A quadcopter's motor stands on the end of this arm. The root is clamped between two flat plates 6 mm apart.

Datum: motor axis, root toward −X, Z up.
- Motor: four M3 on a 19 mm circle, at 45° to X. Its turning end screw, 5.7 mm across, reaches 1.15 mm below the motor's face.
- Clamp bolts, M3: (−177.1, −9.1) and (−168.3, 2.5).
- A locating cross is centred at (−212.7, −9.5). Its ribs are 5 mm wide and 20 mm long, at −37.5° and 52.5° to X. Straight flanks join neighbouring ribs 8 mm from the centre.
- Screw heads, 5.7 mm across, hang from the upper plate at (−191.3, −6.6) and (−177.8, 9.8). With the bolts out, the arm must slide clear toward +X.
- Optional brace: 3 mm eyes at (−49.5, −7) and (−70, −7).
- Lift at the motor: 40 N. Keep the arm light.
- Outdoor use; 800 a year of this hand.

Bending by 40 N governs, and mass comes next. I rout the arm from 6 mm 7075-T6 sheet, so the sheet thickness fills the clamp gap directly.

The beam is 13.5 mm wide. Four pockets from below, 8.5 mm wide and 5 mm deep, leave a 1 mm skin and 2.5 mm side walls, with 2 mm ribs between pockets. Beside each brace eye's hole the wall narrows to 1.25 mm. The worst pocketed section lies 140 mm from the motor: 40 × 140 × 3.55 / 132 = 150 MPa, against about 500 MPa yield. The root and motor pad stay solid in thickness, because screws clamp them.

The root widens round its bolts and follows the cross with 0.05 mm play. A 6.5 mm slot, open at the root, lets the arm slide off the inner screw head, and its straight edge passes the other by about 0.15 mm. An 8.5 mm bore clears the turning end screw. A three-cornered window lightens the pad's tip.

The model, in CadQuery:

```python
"""Arm."""

import math
import cadquery as cq

MOTOR_X, MOTOR_Y = 163, 137  # 426 diagonal
ARM_ANGLE = 37.5  # from the sideways axis
ARM_T = 6
M3_HOLE = 3.2
BOLT_X, BOLT_Y = 28, (22, 36.5)
STACK_PITCH = 30.5
HEAD_ROOM = 6.5  # round the stack screws' heads
POCKET_R = 2.5
ARM_W = 13.5
ARM_FLARE = [(40.5, 34.5, 20), (30.5, 19.5, 20), (27.5, 12.5, 10)]  # inner edge toward the root: x, y, radius
ARM_POCKETS, ARM_POCKETS_AT, ARM_POCKET_W, ARM_POCKET_DEEP, ARM_RIB = 4, (24, 140), 8.5, 5, 2  # the root and the pad stay solid
KEY_W = 5
KEY_X = 20
KEY_CORE = 8
KEY_PLAY = 0.05
PAD_NECK, PAD_LOBE, PAD_WAIST, PAD_TIP = 17, (7.3, 11.8), 9.2, 23.5
PAD_BORE, PAD_WINDOW = 8.5, [(9, -5.8), (20.5, 0), (9, 5.8)]
EYE_AT, EYE_OUT, EYE_R, EYE_HOLE = (49.5, 70), 7, 4, 3
FOOT_CIRCLE = 19


def polar(r, angle):
    return r * math.cos(math.radians(angle)), r * math.sin(math.radians(angle))


FOOT_HOLES = [polar(FOOT_CIRCLE / 2, 45 + 90 * k) for k in range(4)]


def outline(corners):
    """A closed wire through corners (x, y, radius)."""
    points = [cq.Vector(x, y) for x, y, _ in corners]
    wire = cq.Workplane("XY")
    for i, (p, corner) in enumerate(zip(points, corners)):
        r = corner[2]
        back = (points[i - 1] - p).normalized()
        ahead = (points[(i + 1) % len(points)] - p).normalized()
        half = back.getAngle(ahead) / 2
        start = p + back * (r / math.tan(half))
        middle = p + (back + ahead).normalized() * (r / math.sin(half) - r)
        end = p + ahead * (r / math.tan(half))
        wire = wire.lineTo(start.x, start.y) if i else wire.moveTo(start.x, start.y)
        wire = wire.threePointArc((middle.x, middle.y), (end.x, end.y))
    return wire.close()


def on_arm(x, y):
    """A place in the frame's rear left quarter, in the arm's coordinates: motor at the origin, root toward -X."""
    dx, dy = x - MOTOR_X, y - MOTOR_Y
    c, s = polar(1, ARM_ANGLE)
    return dx * c + dy * s, dy * c - dx * s


ARM_BOLTS = [on_arm(BOLT_X, y) for y in BOLT_Y]
ARM_HEAD_ROOM = on_arm(STACK_PITCH / 2, STACK_PITCH / 2)
EYES = [(-at, -EYE_OUT) for at in EYE_AT]

edge, seat = ARM_W / 2, KEY_W / 2 + KEY_PLAY
heel = MOTOR_Y - (MOTOR_X - seat) * math.tan(math.radians(ARM_ANGLE)) + edge / math.cos(math.radians(ARM_ANGLE))
pad = [(-PAD_NECK, edge, 10), (-PAD_LOBE[0], PAD_LOBE[1], 4), (0, PAD_WAIST, 6), (*PAD_LOBE, 4)]
root = [(seat, heel, 2), (seat, KEY_CORE + KEY_PLAY, 2.5), (KEY_CORE + KEY_PLAY, seat, 2.5), (KEY_X + 1, seat, 2), *ARM_FLARE[:0:-1]]
arm = outline([
    (PAD_TIP, 0, 3.5), *pad[::-1], *[(*on_arm(x, y), r) for x, y, r in root],
    (on_arm(*ARM_FLARE[0][:2])[0], -edge, ARM_FLARE[0][2]), *[(x, -y, r) for x, y, r in pad],
]).extrude(ARM_T)

# the eyes stand out from the arm's edge
eye_half = math.sqrt(EYE_R**2 - (EYE_OUT - edge) ** 2)
for x, y in EYES:
    arm = arm.union(
        cq.Workplane("XY")
        .moveTo(x - eye_half, -edge)
        .threePointArc((x, y - EYE_R), (x + eye_half, -edge))
        .close()
        .extrude(ARM_T)
    )
arm = (
    arm.edges("|Z")
    .filter(lambda e: abs(e.Center().y + edge) < 0.01
            and any(abs(e.Center().x - x) < EYE_R + 0.1 for x, _ in EYES))
    .fillet(2)
)

arm = arm.cut(outline([(*p, 1.7) for p in PAD_WINDOW]).extrude(ARM_T))

# with its two bolts out, the arm slides off the stack screw's head
arm = arm.cut(
    cq.Workplane("XY", origin=(ARM_HEAD_ROOM[0] - KEY_X / 2, ARM_HEAD_ROOM[1], 0))
    .slot2D(KEY_X + HEAD_ROOM, HEAD_ROOM)
    .extrude(ARM_T)
)
arm = (
    arm.edges("|Z")
    .filter(lambda e: e.Center().x < ARM_HEAD_ROOM[0] - 1
            and abs(abs(e.Center().y - ARM_HEAD_ROOM[1]) - HEAD_ROOM / 2) < 0.01)
    .fillet(0.5)
)

for places, d in ((FOOT_HOLES + ARM_BOLTS, M3_HOLE), (EYES, EYE_HOLE), ([(0, 0)], PAD_BORE)):
    arm = arm.cut(cq.Workplane("XY").pushPoints(places).circle(d / 2).extrude(ARM_T))

pitch = (ARM_POCKETS_AT[1] - ARM_POCKETS_AT[0] + ARM_RIB) / ARM_POCKETS
arm = arm.cut(
    cq.Workplane("XY", origin=(-sum(ARM_POCKETS_AT) / 2, 0, 0))
    .rarray(pitch, 1, ARM_POCKETS, 1)
    .rect(pitch - ARM_RIB, ARM_POCKET_W)
    .extrude(ARM_POCKET_DEEP)
    .edges("|Z")
    .fillet(POCKET_R)
)

result = arm
```
